A servo rotor needs a sleeve between its shaft and its ring magnet. It carries the torque and closes the magnetic circuit behind the eight poles.

Measure from the shaft's shoulder, which is 10.5 mm across. Behind it the shaft has a ground seat of 9.52 mm diameter, 21 mm long, then drops to 8.2 mm. The magnet is 19 mm outside, 15 mm inside and 19 mm long, of brittle NdFeB. It must sit centred on the stator's iron, which reaches from 1.4 to 19.6 mm. The stator's bore is 19.8 mm.

Peak torque is 0.36 N m, at up to 5000 rpm. The rotor runs above 100 °C, and the magnet hardly expands with heat. Volume: 20,000 a year.

Back iron must be magnetic steel, and this is a plain round part, so it is turned from free-cutting 11SMnPb30. Bore and magnet seat are cut in one chucking, which keeps them concentric.

The 9.5 mm bore on the 9.52 mm shaft is a press fit. With friction of 0.1 it holds over 20 N m, far above the 0.36 N m peak, so no key is needed.

The magnet can't be pressed on, because it would crack. Its seat is 14.9 mm, 0.1 mm under the magnet's bore. That gap holds the glue. The steel grows by about 0.02 mm over 100 K, and set glue shut in so thin a gap hardly gives. Glued cold, the hot core would press on the magnet with about 30 MPa and stretch the ring with over 100 MPa, while NdFeB breaks at about 80 MPa. So the glue must be a toughened epoxy cured at 120 °C, when the steel has already grown. Cooling then squeezes the magnet, which it stands, but pulls on the glue with about 30 MPa, so heat cycles must prove the bond before production. Peak torque shears the glue with only about 0.05 MPa.

A rim, 17.5 mm across and 1 mm thick, stops the magnet at 1 mm from the shoulder, so it spans 1 to 20 mm and is centred on the iron. The core is 21 mm long and 2.7 mm thick under the magnet.

The model, in FreeCAD:

```python
"""Rotor core. The magnet's back iron. The magnet butts on the rim. Both ends are drilled later to balance the finished rotor; those holes aren't drawn."""

import FreeCAD as App
import Part
from FreeCAD import Vector

LEAD_IN = 0.3
CORE_BORE = 9.5
MAGNET_BORE = 15
MAGNET_L = 19
MAGNET_PLAY = 0.1
CORE_RIM_D, CORE_RIM_T = 17.5, 1
CORE_D, CORE_L = MAGNET_BORE - MAGNET_PLAY, MAGNET_L + 2 * CORE_RIM_T


def turned(profile):
    """The solid that a profile of (radius, z) sweeps about z."""
    points = [Vector(x, 0, z) for x, z in profile]
    face = Part.Face(Part.makePolygon(points + points[:1]))
    return face.revolve(Vector(0, 0, 0), Vector(0, 0, 1), 360)


c, bore, r = LEAD_IN, CORE_BORE / 2, CORE_D / 2
result = turned([(bore + c, 0), (CORE_RIM_D / 2, 0), (CORE_RIM_D / 2, CORE_RIM_T), (r, CORE_RIM_T), (r, CORE_L - c), (r - c, CORE_L), (bore, CORE_L), (bore, c)])
Part.show(result)
```
